Each elevon of a drone is a hollow surface: two skins over a tube. One end carries the control horn. This part closes the other end and runs on the hinge pin there. Datum: the hinge line and the elevon's end plane.
- Outer shape: radius 14 about the hinge, tapering to 1.1 thick at 80 aft. The skins are 0.8 thick and start 2.15 in from the end plane.
- The tube lies on the hinge line, 25 inside, and starts 16.15 in.
- A steel pin, 4 diameter, reaches 11 in. The elevon swings ±20° on it at up to 400°/s.
- The fixed trailing edge is 1 mm beyond the end plane.
- Load on the pin: 17 N of air load.
- Rain and dust; no lubrication.
- 120 a year.

One piece has to close the end, hold both skins and the tube, and be the bearing. Printed nylon does all of it, and it runs dry on steel: 17 N on 4 x 11 mm is only 0.4 N/mm².

A 2 mm end plate has the full outline, so it covers the skins' cut edges. Behind it a plug, 14 deep, fits the skins with 0.15 for glue. It stops 58 behind the hinge, where the wedge gets thin. A 26 x 8 pocket saves material. Then a hollow spigot, 24.7 across and 10 long, enters the tube, again with 0.15 for glue.

The hinge hole is 4.3, so the elevon turns freely even if the two ends are slightly out of line. It is 13 deep: the pin has 2 mm to spare, and 3 mm of nylon remain behind it to keep water out of the tube.

The part in FreeCAD (millimetres):

```python
"""Elevon rib."""

import math
import FreeCAD as App
import Part
from FreeCAD import Vector


def sin(degrees):
    return math.sin(math.radians(degrees))


def cos(degrees):
    return math.cos(math.radians(degrees))


ELEVON_CHORD = 80
ELEVON_R = 14
ELEVON_SKIN = 0.8
ELEVON_SPAR_D, ELEVON_SPAR_WALL, RIB_PLUG, RIB_SPIGOT = 26, 0.5, 14, 10
HINGE_BORE = 4.3
HINGE_DEPTH = 13
END_FLANGE = 2


def rod(d, start, end):
    """A length of rod along X."""
    return Part.makeCylinder(d / 2, end - start, Vector(start, 0, 0), Vector(1, 0, 0))


def tube(d, wall, start, end):
    """A length of tube along X."""
    return rod(d, start, end).cut(rod(d - 2 * wall, start, end))


ELEVON_TAPER = math.degrees(math.asin((ELEVON_R - 0.55) / ELEVON_CHORD))


def elevon_section(x, wall=0, end=ELEVON_CHORD):
    """Round about the hinge and tapering aft."""
    r = ELEVON_R - wall
    end = min(end, r / sin(ELEVON_TAPER) - 0.1)
    y, z, edge = r * sin(ELEVON_TAPER), r * cos(ELEVON_TAPER), (r - end * sin(ELEVON_TAPER)) / cos(ELEVON_TAPER)
    top, bottom = Vector(x, y, z), Vector(x, y, -z)
    aft_bottom, aft_top = Vector(x, end, -edge), Vector(x, end, edge)
    return Part.Face(Part.Wire([
        Part.Arc(top, Vector(x, -r, 0), bottom).toShape(),
        Part.LineSegment(bottom, aft_bottom).toShape(),
        Part.LineSegment(aft_bottom, aft_top).toShape(),
        Part.LineSegment(aft_top, top).toShape(),
    ]))


def slot_section(x, centre, length, width):
    """A round-ended slot along Y."""
    r = width / 2
    a, b = centre - length / 2, centre + length / 2
    p1, p2 = Vector(x, a + r, -r), Vector(x, b - r, -r)
    p3, p4 = Vector(x, b - r, r), Vector(x, a + r, r)
    return Part.Face(Part.Wire([
        Part.LineSegment(p1, p2).toShape(),
        Part.Arc(p2, Vector(x, b, 0), p3).toShape(),
        Part.LineSegment(p3, p4).toShape(),
        Part.Arc(p4, Vector(x, a, 0), p1).toShape(),
    ]))


flange = END_FLANGE

rib = elevon_section(0).extrude(Vector(flange, 0, 0))
plug = elevon_section(flange, ELEVON_SKIN + 0.15, 58).extrude(Vector(RIB_PLUG, 0, 0))
plug = plug.cut(slot_section(flange, 29, 26, 8).extrude(Vector(RIB_PLUG, 0, 0)))
spigot = tube(ELEVON_SPAR_D - 2 * ELEVON_SPAR_WALL - 0.3, 2.5, flange + RIB_PLUG, flange + RIB_PLUG + RIB_SPIGOT)
rib = rib.fuse(plug).fuse(spigot).removeSplitter()
rib = rib.cut(rod(HINGE_BORE, 0, HINGE_DEPTH))

result = rib
Part.show(result)
```
